Last gear in the steering of a pallet robot's drive wheel. It turns the wheel through the inner ring of a large bearing. Datum: the top face of that ring, z up, in mm.

- Inner ring: bore 80, ten M5 screws on a 97 circle. At mid-steering the fixed stop pin's direction lies midway between two of them. The screws also hold the wheel's carrier below.
- Mating gear: module 2, 30 teeth, 15 wide, between z 20 and 35, with its axis 130 from the bearing's.
- Peak steering torque: 200 N m.
- An encoder ring, bore 40 and 10 thick, is bonded on top with its lower face at z 38, centred on the bearing.
- Cables rise through the middle and need 30 clear.
- Two 10 mm pegs at radius 80 turn with it as end stops. They lie 110° to either side of the fixed stop pin's direction at mid-steering.
- Fixed parts: under the teeth a plate, its top at z 17, with a 134 opening round the hub; over the screw circle the encoder's reading head, its underside at z 37.
- −30 °C; 60 a year.

The centre distance fixes the teeth: 130 mm at module 2 is 130 teeth in all, so this gear has 100. At 200 N m the tooth force is 2 kN; over the 15 mm of contact that gives about 150 MPa at the root, which 42CrMo4 carries without case hardening.

Bearing, teeth and encoder must run true to each other, so gear and hub are one turned piece with the teeth hobbed on it. The hub is 112 mm across and reaches 19 mm down to the ring. A 4 mm pilot centres it in the 80 mm bore. On top, a 40 mm spigot with a shoulder carries the encoder ring. A 32 mm bore lets the cables through. Its upper edge is rounded to 1 mm, because the cables twist and bend there as the wheel steers, and a sharp edge would cut into their jackets.

The ten screws pass through the hub, with their heads sunk 6 mm so that they do not stand above the gear's face. Two 10 mm press holes take the pegs. The teeth are thinned by 0.15 mm for backlash, and the gear is blackened.

The part in build123d (millimetres):

```python
"""Steering gear. z = 0 is the underside of the teeth, 19 above the bearing ring's top face; z points up.

At mid-steering the fixed stop pin lies toward -x.
"""

import math
from build123d import *

SIDES = (-1, 1)
UP = (0, 0, 1)
AFT = (1, 0, 0)
FAR = (0, 1, 0)
STANDING = (Align.CENTER, Align.CENTER, Align.MIN)
CLEAR = {3: 3.4, 4: 4.5, 5: 5.5, 6: 6.6, 8: 9, 10: 11, 12: 13.5}
COUNTERBORE = {5: (9.5, 6), 6: (11, 6.5), 8: (14, 8.5)}
RUNNING = 0.05
PILOT = 0.03
DOWEL_GRIP = 0.03
DECK_Z = 295
RING, RING_PCD = (80, 165, 22), (97, 148)
MOUNT_T = 20
MOUNT_SEAT = 3
RING_Z = DECK_Z + MOUNT_SEAT - RING[2]
MOUNT_TOP = DECK_Z + MOUNT_T
MODULE = 2
GEAR_TEETH = 100
GEAR_W = 16
BACKLASH = 0.15
GEAR_Z = MOUNT_TOP + 2
BRIDGE_GAP = 32
BRIDGE_Z = MOUNT_TOP + BRIDGE_GAP
PEG_R = 80
PEG_ANGLE = 110
DOWEL_HOLE = 10 - DOWEL_GRIP
ANGLE_RING = (40, 81, 10)
READER = (16, 38, 12)
ANGLE_RING_Z = BRIDGE_Z - (READER[2] + ANGLE_RING[2]) / 2


def polar(centre, radius, degrees):
    return centre[0] + radius * math.cos(math.radians(degrees)), centre[1] + radius * math.sin(math.radians(degrees))


def circle_of(pcd, count, start=0):
    return [polar((0, 0), pcd / 2, start + 360 * k / count) for k in range(count)]


INNER_RING_SCREWS = circle_of(RING_PCD[0], 10, 18)
PEGS = [polar((0, 0), PEG_R, 180 + s * PEG_ANGLE) for s in SIDES]


def facing(point, way, x_dir=None):
    """A place whose z points that way."""
    return Location(Plane(origin=point, z_dir=way, x_dir=x_dir or ((0, way[0], 0) if abs(way[0]) == 1 else AFT if not way[0] else FAR)))


def outline(*corners, mode=Mode.ADD):
    """Sketches a polygon; a third number rounds that corner."""
    with BuildSketch() as shape:
        Polygon(*[corner[:2] for corner in corners], align=None)
        for corner in corners:
            if len(corner) > 2:
                fillet(shape.vertices().sort_by_distance((*corner[:2], 0))[0], corner[2])
    add(shape.sketch, mode=mode)


def holes(d, points):
    with Locations(*points):
        Circle(d / 2, mode=Mode.SUBTRACT)


def turned(*profile, mode=Mode.ADD):
    """Revolves the profile (radius, z) about z."""
    with BuildSketch(Plane.XZ) as section:
        outline(*profile)
    revolve(section.sketch, Axis.Z, mode=mode)


def bosses(d, points, way, length, mode=Mode.ADD):
    with Locations(*[facing(point, way) for point in points]):
        Cylinder(d / 2, length, align=STANDING, mode=mode)


def bores(d, points, way, depth):
    bosses(d, points, way, depth, Mode.SUBTRACT)


def counterbores(d, points):
    with Locations(*points):
        CounterBoreHole(CLEAR[d] / 2, COUNTERBORE[d][0] / 2, COUNTERBORE[d][1])


def at_z(points, z):
    return [(x, y, z) for x, y in points]


def spur_teeth(count):
    """Sketches an involute spur gear, 20 degrees, with a tooth on +u."""
    pitch_r, pressure = MODULE * count / 2, math.radians(20)
    base, root, tip = pitch_r * math.cos(pressure), pitch_r - 1.25 * MODULE, pitch_r + MODULE

    def half_angle(radius):
        roll = math.acos(min(base / radius, 1))
        return math.degrees((math.pi * MODULE / 2 - BACKLASH) / (2 * pitch_r) + math.tan(pressure) - pressure - math.tan(roll) + roll)

    start = max(base, root + 0.38 * MODULE)
    radii = [start + (tip - start) * k / 4 for k in range(5)]
    foot = half_angle(start) + math.degrees(0.2 * MODULE / root)
    flanks = [[polar((0, 0), radius, s * half_angle(radius)) for radius in radii] for s in SIDES]
    feet = [polar((0, 0), root, turn) for turn in (-foot, foot, 360 / count - foot)]
    with BuildLine(mode=Mode.PRIVATE) as tooth:
        Line(feet[0], flanks[0][0])
        Spline(*flanks[0])
        RadiusArc(flanks[0][-1], flanks[1][-1], -tip)
        Spline(*flanks[1])
        Line(flanks[1][0], feet[1])
        RadiusArc(feet[1], feet[2], -root)
    add(Face(Wire([edge.rotate(Axis.Z, 360 * k / count) for k in range(count) for edge in tooth.edges()])))


pilot, face, spigot = (RING[0] - PILOT) / 2, RING_Z + RING[2] - GEAR_Z, (ANGLE_RING[0] - RUNNING) / 2
seat, top = ANGLE_RING_Z - GEAR_Z, ANGLE_RING_Z + ANGLE_RING[2] - GEAR_Z
with BuildPart() as gear:
    with BuildSketch():
        spur_teeth(GEAR_TEETH)
        holes(100, [(0, 0)])
    extrude(amount=GEAR_W)
    turned((17, face - 4), (pilot - 0.8, face - 4), (pilot, face - 3.2), (pilot, face), (56, face), (56, GEAR_W), (35, GEAR_W), (35, seat), (spigot, seat),
           (spigot, top - 0.5), (spigot - 0.5, top), (16, top, 1), (16, face - 3))  # the cables bend over the rounded edge
    counterbores(5, at_z(INNER_RING_SCREWS, GEAR_W))
    bores(DOWEL_HOLE, at_z(PEGS, 0), UP, GEAR_W)

result = gear.part
```
